Two air rail modules of a static bar butt end to end, and this part carries the air across the joint.
- Each module has a bore 8.5 mm across and 8 mm deep in its end face, with a chamfered mouth. The two bores are in line.
- One 6 × 1.5 mm FKM O-ring seals in each bore.
- Pressure is up to 0.5 MPa. Flow is 48 L/min of free air at 0.2 MPa, with little loss.
- The medium is clean dry air or nitrogen, at 0 to 40 °C.
- It is pushed in by hand and trapped between the modules.
- 5,000 a year are needed.

A small round part with two ring grooves is a turned part, and acetal cuts cleanly in one chucking. Moulding would put a parting line across the grooves.

The body is 8.3 mm across, 0.2 mm under the bore. It is 15 mm long, which leaves 0.5 mm free at the bottom of each bore, so the modules can butt. Each groove is 2 mm wide and 6.1 mm across at its root. That leaves 1.2 mm for a 1.5 mm ring, a squeeze of 20%. The ends are tapered to enter easily.

The 4 mm bore leaves a wall of 1.05 mm under the grooves. At 0.2 MPa the air moves through it at about 21 m/s. Its dynamic pressure is under 1 kPa, so the second module is fed almost as well as the first.

The part in OpenSCAD (millimetres):

```openscad
// Coupler.

$fn = 96;

SEAM = 0.5;  // left free at the bottom of each bore, so that the modules can butt
END_DEEP = 8;
SPIGOT_D = 8.3;
AIR_BORE = 4;
// groove for an O-ring 6 x 1.5
GLAND_D = 6.1;
GLAND_W = 2;
GLAND_AT = 4.5;
SPIGOT_L = END_DEEP - SEAM;

// A solid of revolution from [radius, z] points.
module turned(profile) {
    rotate_extrude()
        polygon(profile);
}

// Profile of an end that seals in a manifold whose face lies at z.
function spigot(z) =
    let (r = SPIGOT_D / 2, g = GLAND_D / 2, at = z + GLAND_AT - GLAND_W / 2)
    [
        [r, at],
        [g, at],
        [g, at + GLAND_W],
        [r, at + GLAND_W],
        [r, z + SPIGOT_L - 0.8],
        [r - 0.4, z + SPIGOT_L]
    ];

half = concat(spigot(0), [[AIR_BORE / 2, SPIGOT_L]]);

turned(concat(
    [for (i = [len(half) - 1 : -1 : 0]) [half[i][0], -half[i][1]]],
    half
));
```
